- Job: carries one edge of the horizontal seat plate that a steered wheel bogie is bolted under, between two cross beams of a transporter's frame.
- Datum: the steering axis and the seat's top face.
- Seat: 20 mm thick; its straight edge is 496 mm from the axis and 312 mm long, centred.
- Cross beams: web faces 496 mm either side of the axis, so 992 mm apart. The top of their lower flanges is 185 mm below the datum.
- Cables cross just above the seat, so nothing may rise above its top face.
- Load: 61 kN upward, spread over the seat's edge. This is a quarter of the 74 kN wheel load, plus the tilting couple of a jammed bogie that skids sideways.
- Indoors, painted with the frame.
- 64 a year.

The rib is a short beam between two webs, loaded over its middle 312 mm, and it must stay below the seat's top. A plain laser-cut strip of S355 does that and welds to seat and webs without a fold or a hole.

Its length is the 992 between the web faces. I use nearly all the height there is: 180, which ends 5 above the lower flanges. At 61 kN the moment is 30.5 kN x (496 − 78) mm = 12.7 kN m. On 8 x 180 the section modulus is 43,200 mm³, so the stress is 295 MPa, below the yield of 355 even if the seat plate gives no help. At 6 mm it would be 393 MPa and yield, so the plate is 8 thick.

The model, in OpenSCAD:

```openscad
// Well rib. Spans the cross webs, so that the seat is carried on four sides.
//
// Drawn lying flat about its middle: x runs along the rib, and y is up once it is in place.
// z = 0 is the face against the seat's edge, 496 from the steering axis; the edge at y = 90 is level with the seat's top.

$fn = 96;

WELL = 500;  // from a steering axis to its cross beams
WEB_T = 8;
SKIRT_D = 2 * WELL - WEB_T;
RIB_H = 180;

translate([-SKIRT_D / 2, -RIB_H / 2, 0])
    cube([SKIRT_D, RIB_H, WEB_T]);
```
